In a motorcycle speedometer, the foot of the pointer's axle stands in the top of the spindle that the cable drives. This part is the bearing between them.

- The spindle is steel, 4.97 mm in diameter, with a flat-bottomed hole 3.0 mm wide and 3.0 mm deep in its top. It turns at up to 4,850 rpm.
- The axle's pivot is hardened steel, 1.5 mm in diameter with a flat end. It reaches 2.0 mm below the spindle's top and hardly turns. It is oiled at assembly.
- The axle and all it carries weigh 3.5 g. Knocks reach 10 g.
- Radial play is at most 0.1 mm a side, since a cup on the axle runs 0.4 mm from the metal band round a magnet.
- Friction on an upright axle stays below 0.005 N mm, because it shifts the reading.
- The bearing sits inside a ring magnet and must not disturb its field.
- 20,000 are needed a year.

Friction decides this part, as the spindle's spin tries to carry the pointer round. A weight of 0.034 N on a flat end of 0.65 mm radius, with friction of 0.15 for oiled steel on brass, gives 0.15 × 0.034 × 0.43 = 0.002 N mm. That is within the limit, so plain brass will do and no jewel is needed. It does need the oil: dry, friction of about 0.4 would give 0.006 N mm, which is over the limit. A trace on the floor is enough, as a bore full of oil adds drag of its own. Brass also leaves the magnet's field alone.

It is turned from free-cutting bar. The outside is 3.03 mm for a 0.03 mm press fit, with a 0.3 mm lead at the foot to start it straight. The length of 3 mm fills the spindle's hole.

The bore is 1.6 mm, which leaves 0.05 mm a side round the pivot before pressing. The press fit squeezes it to 1.54 mm at worst, which still leaves 0.02 mm a side. The bore is 2 mm deep, over a 1 mm floor. That floor is cut flat: on a drill's cone the pivot would rest on its outer edge, where friction has the longest lever.

The part in OpenSCAD (millimetres):

```openscad
// Pivot bearing.

$fn = 96;

PIVOT_BORE = 1.6;
BEARING_D = 3;
BEARING_L = 3;
PIVOT_DEPTH = 2;
PRESS = 0.03;

eps = 0.01;

difference() {
    // The outside as (r, z) from below
    rotate_extrude()
        polygon([
            [0, 0],
            [1.3, 0],
            [(BEARING_D + PRESS) / 2, 0.3],
            [(BEARING_D + PRESS) / 2, BEARING_L],
            [0, BEARING_L],
        ]);

    // The blind pivot bore from above
    translate([0, 0, BEARING_L - PIVOT_DEPTH])
        cylinder(d = PIVOT_BORE, h = PIVOT_DEPTH + eps);
}
```
